This rod links two pins, 1,010 mm apart, in the linkage that keeps a palletizing robot's gripper level. At each end it screws into an eye whose M30 thread runs from 63 to 108 mm from the pin's centre, followed by a 15 mm lock nut. One eye and its nut have 1.5 mm pitch, the other 2 mm, both right-handed. Fitters must be able to trim the length finely with both eyes on their pins. The worst load is 18.3 kN, push or pull, when the forearm hits its stop. Sixty a year.

Push is the case to check on a rod this long, and a tube resists buckling with less weight than a solid bar. I take S355 tube, 35 mm outside with an 8 mm wall, and turn the ends. Between its pins it buckles at π² x 210,000 x 67,300 / 1,010² = 137 kN, seven times the load.

The thick wall is there for the threads. Behind the 2 mm thread the relief groove is 26.8 mm across over a 19 mm bore, which leaves 280 mm² and 65 MPa.

The rod is 866 mm long, so each end starts 72 mm from its pin. That gives 36 mm of engaged thread, with 9 mm more free in the eye. Each thread is 56 mm long, enough for eye and lock nut with 5 mm over. Those 5 mm are how far an end can screw further in with its lock nut still on full thread.

Turning the rod screws it into one eye and out of the other, so the two pitches subtract: one turn changes the length by 0.5 mm.

The part in FreeCAD (millimetres):

```python
"""Rear rod. Z runs along it from the end with the 1.5 mm thread, which lies 72 mm from its pin's centre."""

import FreeCAD as App
import Part
from FreeCAD import Vector

UPPER_ARM = 1010
LEAD_IN = 1
FINE_PITCH = 1.5
RELIEF = 3
ROD_D, ROD_WALL, ROD_THREAD, ROD_THREAD_LENGTH, ROD_START = 35, 8, 30, 56, 72
ROD_PITCHES = (FINE_PITCH, 2)  # one turn of a tube sets its length by 0.5


def turn(outline):
    """Revolves (radius, z) corners about Z; a third number chamfers that corner."""
    points = []
    for before, corner, after in zip(outline[-1:] + outline, outline, outline[1:] + outline[:1]):
        here = Vector(corner[0], 0, corner[1])
        if len(corner) > 2:
            for other in (before, after):
                points.append(here + (Vector(other[0], 0, other[1]) - here).normalize() * corner[2])
        else:
            points.append(here)
    section = Part.Face(Part.makePolygon(points + points[:1]))
    return section.revolve(Vector(0, 0, 0), Vector(0, 0, 1), 360)


def relief_depth(pitch):
    return 0.8 * pitch


def thread_start(d, at, seat, pitch=FINE_PITCH):
    """The corners from a seat of that diameter through a relief groove to a fine thread that begins at that level."""
    root = d / 2 - relief_depth(pitch)
    return [(seat / 2, at - RELIEF), (root, at - RELIEF), (root, at), (d / 2, at)]


centres = UPPER_ARM

length, bore = centres - 2 * ROD_START, ROD_D / 2 - ROD_WALL
first, second = ([(bore, 0), (ROD_THREAD / 2, 0, LEAD_IN), *[(r, ROD_THREAD_LENGTH - z) for r, z in thread_start(ROD_THREAD, 0, ROD_D, pitch)[::-1]]]
                 for pitch in ROD_PITCHES)
tube = turn(first + [(r, length - z, *edge) for r, z, *edge in second[::-1]])

result = tube
Part.show(result)
```
